Background: the soft packing round a valve's flat gate must be squeezed, and squeezed again as it wears, while the line stays full. This part does the pressing. The datum is the top of the new, compressed packing.

- The packing lies in a box 94 × 22, corners R8, whose rim is 4.4 above the datum.
- A gate of 78 × 6 slides through the middle and must not be touched.
- Two M8 studs, 66 to each side of centre, stand 40 above the rim. Each pulls with 3.75 kN through a nut and a 24 mm washer.
- At least 8 mm of further travel into the box.
- Nothing may reach higher than 34, where the stem's fork comes down.
- Splashed with sewage; 2,000 a year.

The shape is a rectangular nose with a long slot and two ears. Investment casting in 304 gives all of it nearly finished. Only the top is faced for the washers and two 9 mm holes are drilled.

The nose is 93.4 × 21.4, or 0.3 clear of the box all round. The slot leaves 0.8 round the gate. A sideways shift therefore meets the box before the gate. The nuts must be drawn down evenly, since a tilt of about 3° would use up the slot's clearance.

The ears start 16 above the nose's tip, which leaves 11.6 between them and the box's rim for taking up wear. The part is 31 high, so the ears are 15 deep at the root. There 3.75 kN on a 19.3 mm lever gives 72 N m, and a section of 21.4 × 15 carries that at 90 MPa, under half the yield. The ears' undersides rise toward their tips, where the bending fades.

The part in CadQuery (millimetres):

```python
"""Gland."""

import cadquery as cq

CAST_EDGE = 1
FLANGE_W = 150
PACKING = 8
GATE_W = 78
GATE_T = 6
PACKING_L, PACKING_W = GATE_W + 2 * PACKING, GATE_T + 2 * PACKING
GLAND_H, EAR_ROOT, EAR_TIP, STUD_Y = 31, 16, 18.5, 66
GLAND_PLAY, GLAND_GAP = 0.3, 0.8  # to the box and to the gate
BOLT_CLEAR = 9


def gland_casting():
    nose_w, t = PACKING_L - 2 * GLAND_PLAY, PACKING_W - 2 * GLAND_PLAY
    flange = (
        cq.Workplane("XZ")
        .polyline([
            (-FLANGE_W / 2, GLAND_H), (-FLANGE_W / 2, EAR_TIP), (-nose_w / 2, EAR_ROOT), (nose_w / 2, EAR_ROOT),
            (FLANGE_W / 2, EAR_TIP), (FLANGE_W / 2, GLAND_H),
        ])
        .close()
        .extrude(t / 2, both=True)
        .edges("|Z").fillet(PACKING)
    )
    nose = cq.Workplane("XY").rect(nose_w, t).extrude(GLAND_H).edges("|Z").fillet(PACKING)
    gate = (
        cq.Workplane("XY")
        .rect(GATE_W + 2 * GLAND_GAP, GATE_T + 2 * GLAND_GAP)
        .extrude(GLAND_H)
        .edges("|Z").fillet(CAST_EDGE)
    )
    return flange.union(nose).faces(">Z").edges().fillet(CAST_EDGE).cut(gate)


result = (
    gland_casting()
    .faces(">Z").workplane(origin=(0, 0, GLAND_H))
    .pushPoints([(STUD_Y, 0), (-STUD_Y, 0)])
    .hole(BOLT_CLEAR)
)
```
